- Last pinion of a small robot's gearbox; it carries one wheel and drives the output wheel.
- Axial positions count from the case's middle plane; the floors are at ±4.5 mm.
- Runs on a fixed 1.5 mm steel pin.
- Carried wheel: bore 2.95 mm, from 1.5 to 4.3 mm, turning with the pinion.
- Output wheel: 28 teeth, module 0.4, 20°, profile shift −0.4, axis 7.6 mm away, rim from −4.3 to −2.3 mm.
- The output wheel's hub, 9.5 mm in diameter, runs on to 2.2 mm. An M2 set screw in it, centred at about 0, sweeps a radius of 4.85 mm.
- 15 mN m when stalled, 152 rpm.
- 300 a year, greased for life.

The set screw decides this shape. Ten teeth with a shift of +0.4 suit the wheel and the 7.6 mm centres, but their tips stand at 2.56 mm radius. Where the screw sweeps by, that would leave 0.2 mm, and a screw that isn't fully home would strike.

So the teeth stop after 2.75 mm, enough to cover the output rim. A plain waist of 3.8 mm diameter follows, from −1.65 to 1.5 mm, and clears the screw by 0.85 mm. Its far end is also the shoulder for the carried wheel, which is pressed onto a knurled seat of 3 mm diameter.

The piece is turned from brass bar and hobbed. The waist is thicker than the 3.3 mm tooth root, so the hob leaves shallow marks in it where it runs out; they do no harm. At stall the teeth carry up to 15/2 = 7.5 N, before friction is taken off.

Overall length is 8.8 mm, for 0.1 mm of play at each floor. The 1.55 mm bore has a 0.3 mm lead-in at both ends, so the pin finds its way in from either side.

The model, in CadQuery:

```python
"""Second pinion. z = 0 is its toothed end, at -4.4 mm from the case's middle plane."""

from math import acos, cos, degrees, pi, radians, sin, tan
import cadquery as cq

MODULE = 0.4
PRESSURE_ANGLE = 20
SHIFT = 0.4
PINION_TEETH = 10
GEAR_BORE = 1.55
JOURNAL_D = 3
PINION_L = 8.8
IDLER_X = 2.8
IDLER_HUB_L = 1.3
WAIST_D, WAIST_L = 3.8, 3.15  # the second pinion has no teeth where the output wheel's set screw passes
LEAD_IN, EDGE = 0.3, 0.2  # on bores and shaft ends; on thin walls and outer edges


def toward(start, length, angle):
    return (start[0] + length * cos(radians(angle)), start[1] + length * sin(radians(angle)))


def tip_radius(teeth, shift=0):
    return MODULE * (teeth / 2 + 1 + shift)


def gear_face(teeth, shift=0, backlash=0):
    """Involute teeth, the first on +x."""
    pitch, angle = MODULE * teeth / 2, radians(PRESSURE_ANGLE)
    base, tip, root = pitch * cos(angle), tip_radius(teeth, shift), pitch - MODULE * (1.25 - shift)
    half_at_base = (MODULE * (pi / 2 + 2 * shift * tan(angle)) - backlash) / (2 * pitch) + tan(angle) - angle
    radii = [base + (tip - base) * part for part in (0, 0.1, 0.35, 0.65, 1)]
    flank = [(r, degrees(half_at_base - tan(acos(base / r)) + acos(base / r))) for r in radii]
    foot, step = flank[0][1], 360 / teeth
    face = cq.Workplane("XY").moveTo(*toward((0, 0), root, -foot))
    for middle in (i * step for i in range(teeth)):
        rising, falling = ([toward((0, 0), r, middle + way * half) for r, half in flank] for way in (-1, 1))
        falling.reverse()
        face = (
            face.lineTo(*rising[0])
            .spline(rising[1:], includeCurrent=True)
            .threePointArc(toward((0, 0), tip, middle), falling[0])
            .spline(falling[1:], includeCurrent=True)
            .lineTo(*toward((0, 0), root, middle + foot))
            .threePointArc(*[toward((0, 0), root, middle + a) for a in (step / 2, step - foot)])
        )
    return face.close()


def pinion(toothed):
    """Teeth from z = 0, then the knurled seat of the wheel."""
    journal = cq.Workplane("XY").circle(JOURNAL_D / 2).extrude(PINION_L).faces(">Z").edges().chamfer(EDGE)
    return (
        gear_face(PINION_TEETH, SHIFT)
        .extrude(toothed)
        .union(journal)
        .faces(">Z")
        .workplane()
        .cskHole(GEAR_BORE, GEAR_BORE + 2 * LEAD_IN, 90)
    )


SECOND_TOOTHED = PINION_L / 2 + IDLER_X - IDLER_HUB_L - WAIST_L

waist = (
    cq.Workplane("XY", origin=(0, 0, SECOND_TOOTHED))
    .circle(WAIST_D / 2)
    .circle(GEAR_BORE / 2)
    .extrude(WAIST_L)
)
lead_in = cq.Solid.makeCone(GEAR_BORE / 2 + LEAD_IN, GEAR_BORE / 2, LEAD_IN)

result = pinion(SECOND_TOOTHED).union(waist).cut(cq.Workplane(obj=lead_in))
```
